People walking up behind or beside a cleaning robot need to see its tail lamp. The lens sits in the left rear corner of the rear cover.

- Cover: 3 mm wall, corner radius 70 mm.
- Opening: one bar 16 mm high, centred 143 mm above the floor. It starts in the corner, 172 mm left of the middle plane, and wraps round to a round end on the flank, 182 mm behind the robot's cross datum. It widens slightly toward the rear.
- Light source: six blue LEDs on a small board inside the corner; the lens must not reach past the cover's inner face.
- Light must also leave sideways along the cover.
- It may stand out by up to 4 mm.
- It will be bumped against shelves and wiped with cleaner.
- 2,000 a year are needed.

To send light along the cover as well as away from it, the lens needs an exposed edge. I let it stand 2.5 mm proud all the way round the corner, so that a lit rim shows from the side.

It is 4 mm thick in total. That puts 1.5 mm of it inside the 3 mm wall, enough to locate it and to take glue, while its back stays 1.5 mm clear of the cover's inner face. Since it stands out where shelves bump it, it is polycarbonate, tinted blue and injection moulded to the corner's curve. Strong alkali, ammonia and solvents craze polycarbonate, so the robot's manual must call for a neutral cleaner.

The opening widens rearward, so the lens enters from behind. A lens exactly as large as the opening would leave no gap for glue, and the taper is only 0.6 degrees a side: if it came out 0.1 mm too high, it would jam nearly 5 mm short of its place. So the lens's upper and lower edges each come in by 0.15 mm, and its round end on the flank stops it. The rounded corners at its tip come in as much, since the opening has no taper there. I cut its tip flat at 172.6 mm from the middle plane. The gate is there, and the 0.6 mm left free stops its stub from holding the lens out.

The part in CadQuery (millimetres):

```python
"""Left rear lens."""

import math
import cadquery as cq

DRAFT = 0.0175                                      # 1 degree
BELT_Z = 88                                         # lower edge of the white shell; the plan's sizes hold here
HALF_WIDTH, REAR_Y = 208, 252
SIDE_LEAN, REAR_LEAN = 0.016, 0.01
REAR_BOW, REAR_CORNER = 900, 70
SEAM_Y, SIDE_DRAFT = 165, 0.0115                    # the two white shells meet at the widest place
SLOT_Z = 182
REAR_LAMP_Z = 143
REAR_LAMP_TIP = 172
REAR_LENS_PROUD, REAR_LENS_T = 2.5, 4
GATE_FLAT = 0.6                                     # on the tip of each lens, so that the gate's stub clears the shell
LENS_PLAY = 0.15                                    # gap for glue round the lens; only its end on the flank meets the opening


def block(x0, x1, y0, y1, z0, z1):
    return cq.Workplane(origin=(x0, y0, z0)).box(x1 - x0, y1 - y0, z1 - z0, centered=False)


def body_plan(z, inset):
    """The rear half of the bowed, round-cornered outline at height z."""
    h = z - BELT_Z
    half = HALF_WIDTH - SIDE_LEAN * h - inset
    tip = REAR_Y - REAR_LEAN * h - inset
    bow = REAR_BOW - inset

    def side(y):
        return half - SIDE_DRAFT * (y - SEAM_Y)

    y = tip - (bow - math.sqrt(bow ** 2 - side(tip) ** 2))
    outline = (
        cq.Workplane("XY", origin=(0, 0, z))
        .moveTo(-side(0), 0)
        .lineTo(side(0), 0)
        .lineTo(side(y), y)
        .threePointArc((0, tip), (-side(y), y))
        .close()
        .val()
    )
    corners = sorted(outline.Vertices(), key=lambda v: v.Center().y)[-2:]
    return outline.fillet2D(REAR_CORNER - inset, corners)


def rear_skin(inset):
    """The body's leaning hull, or the room that lies inset inside it."""
    return cq.Workplane(obj=cq.Solid.makeLoft([body_plan(z, inset) for z in (8, 578)], True))


def lamp_leg(z, half, end):
    """One bar of a lamp, round at its end and widening the way its shell leaves the mould."""
    grow = 120 * DRAFT * 0.6
    return (
        cq.Workplane("YZ", origin=(140, 0, 0))
        .polyline([
            (end, z - half),
            (end, z + half),
            (end + 120, z + half + grow),
            (end + 120, z - half - grow),
        ])
        .close()
        .extrude(90)
        .edges("|X").edges("<Y")
        .fillet(half - 0.3)
    )


def rear_lamp(play):
    """The lens's outline in the opening in the cover."""
    tip = (
        block(REAR_LAMP_TIP + play, 260, 150, 330, REAR_LAMP_Z - 10 + play, REAR_LAMP_Z + 10 - play)
        .edges("|Y")
        .fillet(9 - play)
    )
    return lamp_leg(REAR_LAMP_Z, 8 - play, 182).intersect(tip)


result = (
    rear_skin(-REAR_LENS_PROUD)
    .intersect(rear_lamp(LENS_PLAY))
    .cut(rear_skin(REAR_LENS_T - REAR_LENS_PROUD))
    .cut(block(0, REAR_LAMP_TIP + GATE_FLAT, 0, REAR_Y, BELT_Z, SLOT_Z))
)
```
